In a 100 A, 50 Hz switch, a short circuit of 14 kA peak tries to push the moving contacts open with 80 N. Their spring holds with 43 N. Your piece sits between spring and contacts, passes the spring's force on, and must add at least 40 N from the fault's own magnetic field.

The moving contacts are two copper bars side by side, 11.8 mm wide together and 2.5 mm thick where you press on them. The spring, 9 mm across, bears on the middle of your rear face. In front of the bars lies a steel plate, 23 × 9 × 2.5 mm, fixed to the carrier. It touches the bars when the switch is open and stands 1.95 mm clear of them when it is closed. The pocket is 19.8 mm wide and 9.3 mm high. Both bars must get the same force although their tips wear unevenly. We build 80,000 a year.

The fault current runs between this piece and the plate in front, so a U of iron round the bars is drawn to the plate and presses the bars shut. I stack it from 0.5 mm laminations of M400-50A, stamped and interlocked in the die, which limits eddy currents in the alternating field. One outline serves the whole stack, 9 mm high.

At this current the iron saturates, so the section of the legs sets the pull. Two legs of 2.5 × 9 mm give 45 mm². At about 1.6 T that is 46 N, and 89 N with the spring.

The legs stand 14.4 mm apart, clear of the bars. They are 2.5 mm long and reach 2.35 mm beyond the ridges that press on the bars, 0.15 less than the bars are thick, so the bars and not the legs meet the plate when open. The flat back rests on one central spring, on which the yoke can rock. Inside, two rounded ridges, 0.15 mm high and 3 mm either side of the middle, press each bar on its centre line, so that both get the same force. Once the tips wear unevenly, a flat inner face would bear on the inner edge of the higher bar, almost under the spring, and that bar could take up to 98% of the force instead of half. The ridges' height clears the bars' edges until the tips differ by 0.3 mm. It also sets the yoke 0.15 mm further back, so I ask the carrier's designer to make the pocket 0.15 mm deeper, or a rear corner of the tilted yoke can strike it when the tips differ by only 0.19 mm. The spring, squeezed 0.15 mm more, gains a little force, which the sum above leaves out.

The model, in FreeCAD:

```python
"""Yoke, lying on its back: z runs forward from the rear face, x along its height. It rocks on its spring behind the two bars; a fault current draws it to the plate in front, and so holds them shut."""

import FreeCAD as App
import Part
from FreeCAD import Vector

BAR_T = 2.5
IRON_T, IRON_L, YOKE_W, YOKE_GAP = 2.5, 9, 19.4, 0.15
RIDGE_Y, RIDGE_H, RIDGE_R = 3, 0.15, 1.2  # from the middle, high, radius


def block(y0, y1, z0, z1, r):
    """A block as long as the iron, centred on x = 0, with its edges along x rounded."""
    box = Part.makeBox(IRON_L, y1 - y0, z1 - z0, Vector(-IRON_L / 2, y0, z0))
    return box.makeFillet(r, [e for e in box.Edges if e.BoundBox.XLength > IRON_L / 2])


yoke = block(-YOKE_W / 2, YOKE_W / 2, 0, IRON_T + RIDGE_H + BAR_T - YOKE_GAP, 0.3)
yoke = yoke.cut(block(IRON_T - YOKE_W / 2, YOKE_W / 2 - IRON_T, IRON_T, YOKE_W, 1.2))
for y in (-RIDGE_Y, RIDGE_Y):  # ridges press each bar on its centre line until the tips differ by 0.3 mm
    yoke = yoke.fuse(Part.makeCylinder(RIDGE_R, IRON_L, Vector(-IRON_L / 2, y, IRON_T + RIDGE_H - RIDGE_R), Vector(1, 0, 0)))

result = yoke.removeSplitter()
Part.show(result)
```
